Design the holder in which a small USB camera tilts. It hangs from a 30 x 30 mm plastic post under a beam, at the head of an indoor robot. The post's lower face is the datum, and one M6 screw comes up through its axis.

The camera weighs 75 g. Its level tilt axis is 34 mm below the datum, and it is 40.8 mm wide across its two pivot faces, each with an M3 thread on the axis. The left face has a second M3 thread 11 mm below the axis, for locking. Users set the tilt by hand, up to 25 degrees either way, and it must stop there. As it tilts, the body sweeps 21 mm above the axis. The M6 screw's head is 6 mm high. The robot shakes a little over floor joints. We build 50 a year.

Two pivot faces below a flat seat make a U. I cut it by laser from 1.6 mm 5052-H32, form it over a mandrel and anodise it. For a 75 g camera that is plenty.

The U is 44 mm wide outside, so its legs stand 40.8 mm apart and the camera's faces rest on them. It is 36 mm deep and 60 high. Between the bends the top is flat for 37.6 mm, more than the post's 30. The M6 head ends 7.6 mm down and the camera comes no higher than 13 mm, so they don't meet.

Both legs have a 3.4 mm pivot hole. The left one also has a curved slot 3.4 mm wide, 11 mm from the axis. Its centre line spans 24 degrees each way, and the M3 screw's play adds one, so the slot's ends are the stops. The right leg ends in a 5 mm outward lip; the left has 4 mm corner radii.

The part in OpenSCAD (millimetres):

```openscad
// Camera yoke.

$fn = 96;
eps = 0.01;

SHEET = 1.6;
BEAM_Z = 1004;
HANGER = [30, 30, 35];
YOKE_W = 44;
YOKE_DEPTH = 36;
YOKE_H = 60;
CAMERA_Z = 935;
YOKE_TOP = BEAM_Z - HANGER[2];
YOKE_LIP = 5;
CAMERA_TILT = 25;
TILT_LOCK_R = 11;
CLEAR_M3 = 3.4;
CLEAR_M6 = 6.6;

half = YOKE_W / 2;
pivot_z = CAMERA_Z - YOKE_TOP;
corner_r = 4;
bend_in = SHEET;
bend_out = bend_in + SHEET;

function xy(p) = [p[0], p[1]];
function unit(v) = v / norm(v);

function arc(c, r, from, to) =
    let (n = ceil($fn * abs(to - from) / 360))
    [for (i = [0:n]) let (a = from + (to - from) * i / n) c + r * [cos(a), sin(a)]];

function rounded(before, p, after, r) =
    let (
        a = unit(before - p),
        b = unit(after - p),
        h = acos(a * b) / 2,
        c = p + unit(a + b) * r / sin(h),
        s = p + a * r / tan(h) - c,
        from = atan2(s[1], s[0]),
        turn = (cross(b, a) > 0 ? 1 : -1) * (180 - 2 * h)
    )
    arc(c, r, from, from + turn);

// A face within the corners [u, v]; a third number rounds that corner.
module outline(points) {
    n = len(points);
    polygon([
        for (i = [0:n - 1])
            let (p = points[i])
            each len(p) > 2
                ? rounded(xy(points[(i + n - 1) % n]), xy(p), xy(points[(i + 1) % n]), p[2])
                : [p]
    ]);
}

// The section of the sheet, with its bends.
module folded() {
    outline([
        [half, -YOKE_H],
        [half, 0, bend_out],
        [-half, 0, bend_out],
        [-half, SHEET - YOKE_H, bend_in],
        [-half - YOKE_LIP, SHEET - YOKE_H],
        [-half - YOKE_LIP, -YOKE_H],
        [SHEET - half, -YOKE_H, bend_out],
        [SHEET - half, -SHEET, bend_in],
        [half - SHEET, -SHEET, bend_in],
        [half - SHEET, -YOKE_H]
    ]);
}

module slot_arc(c, r, from, to, w) {
    polygon(concat(
        arc(c, r + w / 2, from, to),
        arc(c + r * [cos(to), sin(to)], w / 2, to, to + 180),
        arc(c, r - w / 2, to, from),
        arc(c + r * [cos(from), sin(from)], w / 2, from + 180, from + 360)
    ));
}

// What rounding takes off the lower corners of the free leg.
module leg_corners() {
    for (side = [0, 1])
        mirror([side, 0])
            difference() {
                translate([YOKE_DEPTH / 2 - corner_r, -YOKE_H - eps])
                    square(corner_r + eps);
                translate([YOKE_DEPTH / 2 - corner_r, corner_r - YOKE_H])
                    circle(corner_r);
            }
}

module yoke() {
    difference() {
        rotate([90, 0, 0])
            linear_extrude(YOKE_DEPTH, center = true)
                folded();

        translate([half - SHEET - eps, 0, 0])
            rotate([90, 0, 90])
                linear_extrude(SHEET + 2 * eps)
                    leg_corners();

        translate([0, 0, -SHEET - eps])
            cylinder(d = CLEAR_M6, h = SHEET + 2 * eps);

        translate([-half - eps, 0, pivot_z])
            rotate([0, 90, 0])
                cylinder(d = CLEAR_M3, h = YOKE_W + 2 * eps);

        // the locking screw's slot
        rotate([90, 0, 90])
            linear_extrude(half + eps)
                slot_arc([0, pivot_z], TILT_LOCK_R, 271 - CAMERA_TILT, 269 + CAMERA_TILT, CLEAR_M3);
    }
}

yoke();
```
